Two sprung arms in a bogie share one pivot, and I'd like you to design it.

Measure from the middle between the bogie's two uprights. Their inner faces are at ±60 mm, each with a blind hole of 8 mm, 6 mm deep, on the pivot's axis. Each arm has a bronze bush with an 8 mm bore that reaches from 29 to 59.8 mm on its side. The arms must stay at that place along the pivot, yet swing freely through a few degrees. The bogie's base lies 10 mm below the axis.

On the rail each arm loads the pivot with 24 N, and its offset roller adds a tilting moment of 1.6 N m. Off the rail the arm's spring presses its tail on the base, and the arm then pushes the pivot up with 360 N, 33 mm from the middle. The air may be damp. The uprights are screwed on last, so they can close over the ends. Yearly need: 400.

The uprights close over the ends, so the rod needs no fastening. It is 131 mm long and stops 0.5 mm short of each hole's floor.

Its ends are turned to 7.95 mm for the 8 mm bores. Between them the rod stays 12 mm thick for 57.6 mm, and these two shoulders keep the arms apart. A bush 30.8 mm long then has 31.2 mm between shoulder and upright, so it swings with 0.4 mm of end play while the rod is centred. The rod can slide too, so one arm may have up to 0.8 mm when the other has none.

The worst bending is next to a shoulder. On the rail it is 1.6 N m of tilt and about 0.7 N m from the 24 N, which makes about 47 MPa on 7.95 mm. Off the rail the 360 N act 30 mm from the rod's hold in the upright: about 10.8 N m, or 220 MPa. Annealed stainless 303 may yield at 190 MPa, so the rod must be made of cold-drawn 303 with a yield point of at least 400 MPa, which also stands the damp. The 12 mm middle is the bar's own bright surface, 4 mm clear of the base, so only the ends need turning.

CAD program (CadQuery, mm):

```python
"""Arm rod. Both arms of a bogie swing on it, and its ends lie in the uprights."""

import cadquery as cq

BOGIE_GAP = 120
ARM_Y = 29
ARM_ROD = 8
ARM_ROD_PLAY = 0.05
ARM_ROD_IN = 6
ARM_BUSH = 12
ARM_END_PLAY = 0.2


def turned(diameter, half_length, edge=0.4):
    """A round piece centred on z, its outer corners chamfered."""
    return cq.Workplane("XY").cylinder(2 * half_length, diameter / 2).edges("%CIRCLE").chamfer(edge)


d, collar, end = ARM_ROD - ARM_ROD_PLAY, ARM_Y - ARM_END_PLAY, BOGIE_GAP / 2 + ARM_ROD_IN - 0.5
rod = turned(d, end).union(turned(ARM_BUSH, collar))

result = rod
```
